- Carries the rear end of two rails on which a 5 kg controller slides into a cabinet.
- Datum: x from the cabinet's middle, depth from the bay's front, height from the rails' underside.
- Cabinet walls: x ±218, welded plastic, so not exact.
- Supports: a plastic block on each wall, at depth 425 to 440, with an upright M4 thread at x ±207 and depth 432.5. Their height will suit the part.
- Right rail: lies on the part at x 85 to 102, and ends at depth 440.
- Left rail: ends in an upright stop plate whose rear face is at depth 420. An M4 screw at x −165, 10 mm down, joins it to the part.
- Load: assume all 50 N on one rail.
- Dry air above a wet chamber. 200 a year.

Two faces are wanted, one level for the right rail and the blocks, one upright for the stop plate. A bent angle gives both: 304 sheet, 2 mm thick, laser-cut with its holes and bent once to 20 x 20 mm.

With 50 N on the right rail, the bending moment over the 414 mm between screws is 50 × 113.5 × 300.5 / 414 = 4,120 N·mm. The angle's section modulus is about 200 mm³, so simple bending gives some 20 MPa. A flat strip of 20 x 2 mm has 13 mm³; it would see about 310 MPa and yield.

The level leg points to the rear and covers the blocks; the other hangs at depth 420, behind the stop plate. The bar is 434 mm long, which leaves 1 mm at each wall. All three holes are 4.5 mm for M4, so some error in the welded cabinet is taken up there too.

CAD program (build123d, mm):

```python
"""Crossbar. Along z, which is the brief's x; x runs to the rear from depth 420, and y up from the rails' underside."""

from build123d import *

CLEAR = {3: 3.4, 4: 4.5, 5: 5.5, 6: 6.6, 8: 9, 10: 11, 12: 13.5}
WIDTH = 460
WALL = 12
INSIDE = WIDTH - 2 * WALL
CROSSBAR = 20
CROSSBAR_T = 2
BAY_STOP_X = -165
BAY_STOP_SCREW = -10
CROSSBAR_BLOCK = (22, 15, 30)
CROSSBAR_SCREW = 12.5
UP = (Align.CENTER, Align.CENTER, Align.MIN)
X, Y, Z = Vector(1, 0, 0), Vector(0, 1, 0), Vector(0, 0, 1)


def profile(*points, plane=Plane.XY):
    """A closed outline; a third number rounds that corner."""
    with BuildSketch(plane) as outline:
        with BuildLine():
            Polyline([p[:2] for p in points], close=True)
        make_face()
        for p in points:
            if len(p) > 2:
                fillet(outline.vertices().sort_by_distance((p[0], p[1], 0))[0], p[2])
    return outline.sketch


def folded(line, thickness, radius, plane=Plane.XY):
    """The section of bent sheet about its middle line, with that inside radius."""
    line = [Vector(p) for p in line]
    ways = [(b - a).normalized() for a, b in zip(line, line[1:])]
    sides = {1: [], -1: []}
    for p, before, after in zip(line, ways[:1] + ways, ways + ways[-1:]):
        mitre, turn = Z.cross(before + after) / (1 + before.dot(after)), before.cross(after).Z
        for side, edge in sides.items():
            q = p + mitre * (side * thickness / 2)
            edge.append((q.X, q.Y, radius + thickness * (turn * side < 0)) if abs(turn) > 0.01 else (q.X, q.Y))
    return profile(*sides[-1], *reversed(sides[1]), plane=plane)


def drill(d, depth, *places, along=-Z):
    """Holes from their mouths; a thread is drawn at its major diameter."""
    with Locations(*[Plane(Vector(p), z_dir=along) for p in places]):
        Cylinder(d / 2, depth, align=UP, mode=Mode.SUBTRACT)


half = CROSSBAR_T / 2
with BuildPart() as bar:
    extrude(folded([(half, -CROSSBAR), (half, -half), (CROSSBAR, -half)], CROSSBAR_T, CROSSBAR_T), INSIDE / 2 - 1, both=True)
    drill(CLEAR[4], CROSSBAR_T, *[(CROSSBAR_SCREW, 0, side * (INSIDE - CROSSBAR_BLOCK[0]) / 2) for side in (-1, 1)], along=-Y)
    drill(CLEAR[4], CROSSBAR_T, (0, BAY_STOP_SCREW, BAY_STOP_X), along=X)

result = bar.part
```
